Four aluminium profiles form a rectangular frame that is lifted as one piece onto an aquarium's rim. Design what joins them at the corners. There are four corners in a frame, so the need is 4,000 a year.

Each profile has a chamber 12 mm wide and 18 mm high with 2 mm walls, open at its 45° sawn end. At a corner two chambers meet at 90°. Measured from the frame's outer corner, the chambers start 2 mm in on both sides. They are empty for more than 200 mm.

The joint must keep the mitre closed and the faces level while a 3 kg frame is handled, and afterwards in warm, damp air. Nothing may show outside.

An L-shaped key inside the chambers stays out of sight. Each arm is 50 mm long from the key's own outer corner, so about 39 mm of it lies beyond the crossing and guides the profile.

The arms are 11.4 mm wide and 17.4 mm high. That leaves 0.6 mm of play in each direction, which glue fills. Until it sets, the loose arms would let the faces step by up to 0.6 mm and the mitre open, so the frame stands on a flat table with a strap drawn tight round it. After that the glue holds the pull, and the arms keep the faces in line.

ABS doesn't corrode in damp air, and at 4,000 a year a small mould pays. A solid arm would sink as it cools, so the key is a shell with 2 mm walls and roof, open underneath. Half a degree of draft lets it leave a simple two-part tool. Both arms are equal, so one key fits all four corners.

The part in CadQuery (millimetres):

```python
"""Corner key, open side down. The origin is its own outer corner, 2.3 mm in from the frame's outer corner on both sides."""

import cadquery as cq

HEIGHT = 1420
END_PLAY = 0.6
WALL = 2
FRAME_H = 80
TAPE = 1
CHAMBER_W, KEY_L = 12, 50
COVER_H = 22
SKIN, DRAFT = 2, 1  # wall, and draft in degrees of two opposite sides together
RIM_Z = 1375
FRAME_Z = HEIGHT - FRAME_H
CHAMBER_Z = RIM_Z + TAPE + WALL - FRAME_Z
CHAMBER_H = FRAME_H - COVER_H - WALL - CHAMBER_Z


def key_block(inset=0):
    """The corner key's outside, or with an inset the hollow under it."""
    width, length = CHAMBER_W - END_PLAY - 2 * inset, KEY_L - 2 * inset
    return (
        cq.Workplane("XY", origin=(inset, inset, 0))
        .polyline(
            [
                (0, 0),
                (length, 0),
                (length, width),
                (width, width),
                (width, length),
                (0, length),
            ]
        )
        .close()
        .extrude(CHAMBER_H - END_PLAY - inset, taper=DRAFT / 2)
    )


result = key_block().cut(key_block(SKIN))
```
